This rod stops the nut of a miniature lead screw from turning. The nut carries a fork 1.7 mm wide that slides along the rod, pressing sideways with up to 0.09 N. The rod spans two steel ears, each 0.6 mm thick. Taking the outer face of the motor-side ear as zero, the ears' inner faces are at 0.6 and 31.6 mm. The motor-side hole is 1.25 mm and its outer side is covered by the motor, so nothing may stand out there. The far hole is 1.55 mm. The rod goes in through the far ear and must stay put without further parts. It runs dry or lightly greased, indoors. Yearly need: 500,000.

Entry through a 1.55 mm hole limits the running length, so I make it 1.5 mm across. It has 0.1 mm each side in the fork, and 0.09 N at mid-span bends it by about 0.001 mm.

At the front a 1.2 mm spigot, 0.6 mm long, drops into the 1.25 mm hole. Its shoulder meets the ear's inner face and sets the depth, so the end lies flush under the motor. At the back the last 0.6 mm is a knurled butt of 1.6 mm, which grips the far hole with 0.05 mm of interference. A short taper leads it in. The whole is 32.2 mm long, flush at both ends.

Stainless 304 needs no plating that the fork could wear through. Heading forms the spigot from wire without chips; the running length is then ground.

CAD program (CadQuery, mm):

```python
"""Guide rod."""

import cadquery as cq

SPAN = 31  # between the ears
LEAD_IN = 0.1
SHEET = 0.6  # thickness of each ear, and so the length of spigot and butt
ROD_D, ROD_CHAMFER = 1.5, 0.1
BUTT_D = 1.6  # knurled, in the far ear; the running length passes that ear freely
SPIGOT_D = 1.2
ROD_L = SPAN + 2 * SHEET


def rod_steps():
    """Half section (r, z) of the guide rod between its chamfers: the spigot, the running length, a lead-in and the butt."""
    ear = ROD_L - SHEET
    return [(SPIGOT_D / 2, ROD_CHAMFER), (SPIGOT_D / 2, SHEET), (ROD_D / 2, SHEET), (ROD_D / 2, ear - LEAD_IN), (BUTT_D / 2, ear), (BUTT_D / 2, ROD_L - ROD_CHAMFER)]


result = (
    cq.Workplane("XZ")
    .polyline([(0, 0), (SPIGOT_D / 2 - ROD_CHAMFER, 0), *rod_steps(), (BUTT_D / 2 - ROD_CHAMFER, ROD_L), (0, ROD_L)])
    .close()
    .revolve(360, (0, 0), (0, 1))
)
```
